Job: hold a tank bracket on a round bar, as the removable half of a clamp.

Datum is the bar's axis, x away from the tank.
- Bar: 18 mm outside, 1.5 mm wall, powder coated aluminium.
- Bracket: half-round on the tank's side, 14 mm wide. Its flat faces lie at x = -0.5, and it has M3 threads 14.5 mm above and below the axis.
- Each bracket carries 55 N, hung 37 mm to the tank's side of the bar, so it tries to turn on the bar with 2.0 N m.
- Screws can be reached only from the side away from the tank.
- Vibration, spray and rinse water.
- 800 a year.

The clamp must grip by friction, so the two halves must never touch. The flat faces stand at x = 0.5, which leaves 1 mm to the bracket for the screws to close.

Two M3 screws at 1 kN each press both halves on the bar with 2 kN. At a friction of 0.15 and a 9 mm radius this holds 0.15 x 2 x 2,000 x 0.009 = 5.4 N m, against the 2.0 needed.

I mill the cap from 6061-T6. A 3 mm wall goes round the bar, and the ears are 6 mm thick, because the screws bend them. A 3.2 mm radius where each ear meets the ring avoids a sharp notch and suits a common cutter. The width matches the bracket's 14 mm. The screw holes are plain, 3.4 mm, and the heads sit on the open side.

The part in CadQuery (millimetres):

```python
"""Bracket cap."""

import cadquery as cq

CLEAR = {2.5: 2.9, 3: 3.4, 4: 4.5, 6: 6.4}
SKID_D = 18
BRACKET_W = 14
RING_R, RING_SPLIT, RING_EAR, RING_EAR_T, RING_SCREW_Z, RING_BLEND = 12, 0.5, 18, 6, 14.5, 3.2

near, far = RING_SPLIT, RING_SPLIT + RING_EAR_T

ring = cq.Workplane("XZ").circle(RING_R).extrude(BRACKET_W / 2, both=True)

cap = (
    cq.Workplane("XZ")
    .center((near + far) / 2, 0)
    .rect(RING_EAR_T, 2 * RING_EAR)
    .extrude(BRACKET_W / 2, both=True)
    .edges("|Y and >X")
    .fillet(1)
    .union(ring)
    .edges("|Y")
    .edges(cq.selectors.BoxSelector((far - 0.1, -1, -RING_R), (far + 0.1, 1, RING_R)))
    .fillet(RING_BLEND)
)

split = (
    cq.Workplane("XZ")
    .center(near - RING_R, 0)
    .rect(2 * RING_R, 4 * RING_EAR)
    .extrude(BRACKET_W, both=True)
)
skid = cq.Workplane("XZ").circle(SKID_D / 2).extrude(BRACKET_W, both=True)
screws = (
    cq.Workplane("YZ", origin=(far, 0, 0))
    .pushPoints([(0, side * RING_SCREW_Z) for side in (1, -1)])
    .circle(CLEAR[3] / 2)
    .extrude(-2 * RING_EAR_T)
)

result = cap.cut(split).cut(skid).cut(screws)
```
